- Carries a press rotor's rear bearing and its 16 N m brake, and seals the joint between two housing parts (IP54).
- Datum: that joint; "ahead" is toward the motor.
- Both housings: 154 mm bore. The rear one ends in a shoulder 29 behind.
- Stator: a 153.8 mm rim ends 37 ahead and must not creep out; its 144 mm winding ends 17 ahead.
- Bearing: 52 mm outside, 3 to 18 behind, free to slide; a wave spring needs 2.4 more.
- Brake: 128 mm face, 25 behind, three M6 on 112 mm at 105, 225 and 345 degrees.
- A 24 x 8 mm cable post passes at radius 68.5, 330 degrees.
- An M6 screw enters through the rear housing, 18 behind, at 180 degrees.
- Fitted blind with the rear housing, over the bearing already on its shaft.
- 300 a year.

One turned piece bridges the joint: 153.92 mm outside and 65.7 mm long, from 6061 bar. Spigot and bearing seat are cut in one set-up, so bearing and housing stay in line.

A thin skirt, 148 mm inside, reaches forward over the winding and ends 0.3 mm short of the stator's rim, which shuts it in. The skirt also solves the blind assembly: it enters the front housing about 21 mm of travel before the bearing meets its seat.

The 52.02 mm seat lets the bearing slide, and a lip with a 40 mm bore backs the wave spring. The web is 23 mm thick, enough for the brake's M6 threads. A shallow recess centres the brake.

Two O-ring grooves lie on either side of the joint and of the radial M6 screw, so one pair seals both. The window for the post is 27 x 11 mm and leaves about 1.5 mm under the two grooves, the thinnest places.

CAD program (build123d, mm):

```python
"""Bearing shield.

The axis runs along y, which points to the rear; y = 0 lies 8 ahead of the joint.
A station (..._Y) is a distance behind the press's front face, where the joint is at 667.
"""

import math
from build123d import *

REAR = (0, 1, 0)
LEFT = (-1, 0, 0)
DOWN = (Align.CENTER, Align.CENTER, Align.MAX)
PITCH = {2.5: 0.45, 3: 0.5, 4: 0.7, 5: 0.8, 6: 1, 8: 1.25, 10: 1.5, 12: 1.75, 16: 2}  # ISO 261, coarse
EDGE = 0.5  # chamfer on turned edges and at the mouths of threads


def contour(*steps, start=0, inside=False):
    """Corners (diameter, y) of a stepped face. A step is (diameter, length), with its front and rear chamfers if they aren't EDGE."""
    sign, corners = 1 if inside else -1, []
    for k, (d, length, *chamfers) in enumerate(steps):
        front, rear = chamfers or (EDGE, EDGE)
        front *= bool(d) and (k == 0 or sign * (steps[k - 1][0] - d) > 2 * front)
        rear *= bool(d) and (k == len(steps) - 1 or sign * (steps[k + 1][0] - d) > 2 * rear)
        corners += [(d + 2 * sign * front, start), (d, start + front), (d, start + length - rear), (d + 2 * sign * rear, start + length)]
        start += length
    return list(dict.fromkeys((round(d, 3), round(y, 3)) for d, y in corners))


def bore(*steps, start=0):
    return contour(*steps, start=start, inside=True)


def polar(radius, angle, y=0):
    """A point at that angle from +x toward +z."""
    return radius * math.cos(math.radians(angle)), y, radius * math.sin(math.radians(angle))


def facing(way, *points):
    """Places whose z axis points that way, out of a face."""
    return [Plane(point, z_dir=way).location for point in points]


def on_circle(way, diameter, angles, y=0):
    return facing(way, *(polar(diameter / 2, angle, y) for angle in angles))


def spaced(count, first=0):
    return [first + k * 360 / count for k in range(count)]


HOUSING_Y = 667
SPIGOT_D, SPIGOT_L, SPIGOT_PLAY = 154, 8, 0.08  # all housing joints
O_GROOVE_W = 3
O_GROOVE_DEPTH = 1.5
O_RING_D = SPIGOT_D - 2 * O_GROOVE_DEPTH
O_GROOVE_IN = (SPIGOT_L - O_GROOVE_W) / 2  # from the spigot's end
STACK_Y = 404
STACK_L = 220
STACK_RIM_L = 6
POST_R = 68.5
POST_ANGLE = 330
POST_CENTRES = 16
POST_T = 8
POST = Plane(polar(POST_R, POST_ANGLE), x_dir=polar(1, POST_ANGLE + 90), z_dir=REAR)
TAIL_BEARING_Y, TAIL_BEARING_D, TAIL_BEARING_L = 670, 52, 15  # 6205
WAVE_ROOM = 2.4
BRAKE_Y = 692
BRAKE_D = 128
BRAKE_CIRCLE = 112
BRAKE_M = 6
BRAKE_PLUG_ANGLE = 45
BRAKE_ANGLES = spaced(3, BRAKE_PLUG_ANGLE + 180)
SHIELD_Y, SHIELD_L, SHIELD_RECESS_L, SHIELD_LIP_D = HOUSING_Y - SPIGOT_L, 37, 10, 40
SHIELD_LIP_Y = TAIL_BEARING_Y + TAIL_BEARING_L + WAVE_ROOM
SKIRT_BORE_D, SKIRT_L = 148, SHIELD_Y - STACK_Y - STACK_L - STACK_RIM_L - 0.3  # it shuts the stator's rim in, and finds the body's bore before the bearing meets its seat
SHIELD_OUTSIDE = contour((SPIGOT_D - SPIGOT_PLAY, SKIRT_L + SHIELD_L), start=-SKIRT_L)
SHIELD_INSIDE = bore((SKIRT_BORE_D, SKIRT_L), (BRAKE_D, SHIELD_RECESS_L), (TAIL_BEARING_D + 0.02, SHIELD_LIP_Y - SHIELD_Y - SHIELD_RECESS_L), (SHIELD_LIP_D, BRAKE_Y - SHIELD_LIP_Y), (BRAKE_D + 0.2, SHIELD_Y + SHIELD_L - BRAKE_Y), start=-SKIRT_L)
SHIELD_GROOVES = [(O_RING_D, SPIGOT_D, y + O_GROOVE_IN, O_GROOVE_W) for y in (0, SHIELD_L - SPIGOT_L)]  # the joint and the shield's screw lie between them
SHIELD_BRAKE_HOLES = on_circle(REAR, BRAKE_CIRCLE, BRAKE_ANGLES, BRAKE_Y - SHIELD_Y)
WINDOW_R, WINDOW_W = POST_R - 0.5, POST_T + 3  # for the winding's post
SHIELD_SCREW_Y, SHIELD_THREAD = 685, (6, 13)
SHIELD_SCREW_HOLE = facing(LEFT, (-SPIGOT_D / 2, SHIELD_SCREW_Y - SHIELD_Y, 0))


def half_section(outside, inside):
    return Face(Wire.make_polygon([(d / 2, y) for d, y in outside + inside[::-1]]))


def groove(root, mouth, y, width):
    revolve(half_section([(root, y), (root, y + width)], [(mouth, y), (mouth, y + width)]), Axis.Y, mode=Mode.SUBTRACT)


def flat_hole(d, depth):
    Cylinder(d / 2, depth, align=DOWN, mode=Mode.SUBTRACT)


def drilled(d, depth):
    flat_hole(d, depth)
    with Locations((0, 0, -depth)):
        Cone(0, d / 2, 0.3 * d, align=DOWN, mode=Mode.SUBTRACT)


def countersunk(d):
    Cone(0, d / 2, d / 2, align=DOWN, mode=Mode.SUBTRACT)


def tap_drill(m, depth, pitch=None, under=None):
    """Diameter and depth of the hole under a thread; it goes three pitches further, unless under says how far."""
    pitch = pitch or PITCH[m]
    return round(m - pitch + 0.01, 1), depth + (under or 3 * pitch)


def tapped(m, depth, pitch=None, under=None):
    drilled(*tap_drill(m, depth, pitch, under))
    flat_hole(m, depth)
    countersunk(m + EDGE)


with BuildPart() as shield:
    revolve(half_section(SHIELD_OUTSIDE, SHIELD_INSIDE), Axis.Y)
    for size in SHIELD_GROOVES:
        groove(*size)
    with Locations(*SHIELD_BRAKE_HOLES):
        tapped(BRAKE_M, BRAKE_Y - SHIELD_Y - SHIELD_RECESS_L)
    with BuildSketch(POST.shift_origin(polar(WINDOW_R, POST_ANGLE))):
        SlotCenterToCenter(POST_CENTRES, WINDOW_W)
    extrude(amount=SHIELD_L, mode=Mode.SUBTRACT)
    with Locations(*SHIELD_SCREW_HOLE):
        tapped(*SHIELD_THREAD)

result = shield.part
```
